This is the rear upright of a side frame in a carved oak sideboard; its outer face shows. The frame is 500 mm square and 24 thick, and the upright meets 88 mm wide rails at 45° corners, where the rails have 8 mm bores at mid-thickness, 28 and 62 mm in from the frame's outer edge. Measured from the rear edge, a loose panel 9.8 mm thick, centred in the thickness, ends at 78.5 mm and needs 2.5 mm more to swell. A 6 mm back board lies flush with the rear edge and stops 6.5 mm short of the outer face; its screws, 25 mm long, sit 9 mm from the inner face, 150 mm above and below mid-height. A shelf support bears on the inner face at mid-height, 50 mm in, and brings about 170 N down through a 4 mm screw that enters 20 mm. We need 120 a year.

The outer face shows, so this is oak, planed to 24 × 88 mm and then mitred, grooved and bored on the router. The long edge is the full 500 mm and the inner edge 324.

The panel gets a groove 10 wide and 12 deep, with 7 mm of wood on each side. Its floor is at 76 mm, which leaves the panel its 2.5 mm to swell.

At the rear I cut a rebate 6 deep and 18 wide from the inner face. The back board drops in flush, and the 6 mm lip left outside hides its edge. The 2.1 mm pilots for its screws stand in the middle of that ledge, 20 deep.

Each mitre has two 8 mm dowel holes, 16 deep, square to the joint, because glue alone holds poorly on a mitre's slanting end grain. The support's pilot is 21 deep and stops 3 mm short of the show face. Everything is symmetrical about mid-height, so one piece serves both sides.

The model, in CadQuery:

```python
"""Side rear."""

import math

import cadquery as cq

SIDE = 500
DOWEL_D = 8
DOWEL_HOLE = 16
GROOVE_D = 12
PILOT = {1.2: 1, 2.5: 1.8, 3: 2.1, 4: 2.8, 4.2: 3}  # pilot drills for brads and wood screws
SIDE_T, SIDE_W, PANEL_T, MITRE_PINS = 24, 88, 10, (28, 62)
BACK_T = 6
BACK_LIP = 6
BACK_SIDE_SCREW = 150
CLEAT_SCREW = 200
BOTH = (1, -1)


def side_member():
    """Mitred at both ends; Y runs from the outer edge to the panel groove, Z from the inner face outward."""
    body = (
        cq.Workplane("XY")
        .polyline([
            (-SIDE / 2, 0),
            (SIDE / 2, 0),
            (SIDE / 2 - SIDE_W, SIDE_W),
            (-SIDE / 2 + SIDE_W, SIDE_W),
        ])
        .close()
        .extrude(SIDE_T)
    )
    groove = cq.Workplane("XY", origin=(0, SIDE_W - GROOVE_D, (SIDE_T - PANEL_T) / 2)).box(
        2 * SIDE, GROOVE_D, PANEL_T, centered=(True, False, False)
    )
    body = body.cut(groove)
    for s in BOTH:
        mitre = cq.Plane(origin=(s * SIDE / 2, 0, SIDE_T / 2), xDir=(-s, 1, 0), normal=(-s, -1, 0))
        pins = (
            cq.Workplane(mitre)
            .pushPoints([(y * math.sqrt(2), 0) for y in MITRE_PINS])
            .circle(DOWEL_D / 2)
            .extrude(DOWEL_HOLE)
        )
        body = body.cut(pins)
    return body


rebate = cq.Workplane("XY").box(2 * SIDE, BACK_T, SIDE_T - BACK_LIP, centered=(True, False, False))
back_screws = (
    cq.Workplane("XZ", origin=(0, BACK_T, 0))
    .pushPoints([(s * BACK_SIDE_SCREW, (SIDE_T - BACK_LIP) / 2) for s in BOTH])
    .circle(PILOT[3] / 2)
    .extrude(-20)
)
cleat_screw = (
    cq.Workplane("XY")
    .center(0, SIDE / 2 - CLEAT_SCREW)
    .circle(PILOT[4] / 2)
    .extrude(21)
)

result = side_member().cut(rebate).cut(back_screws).cut(cleat_screw)
```
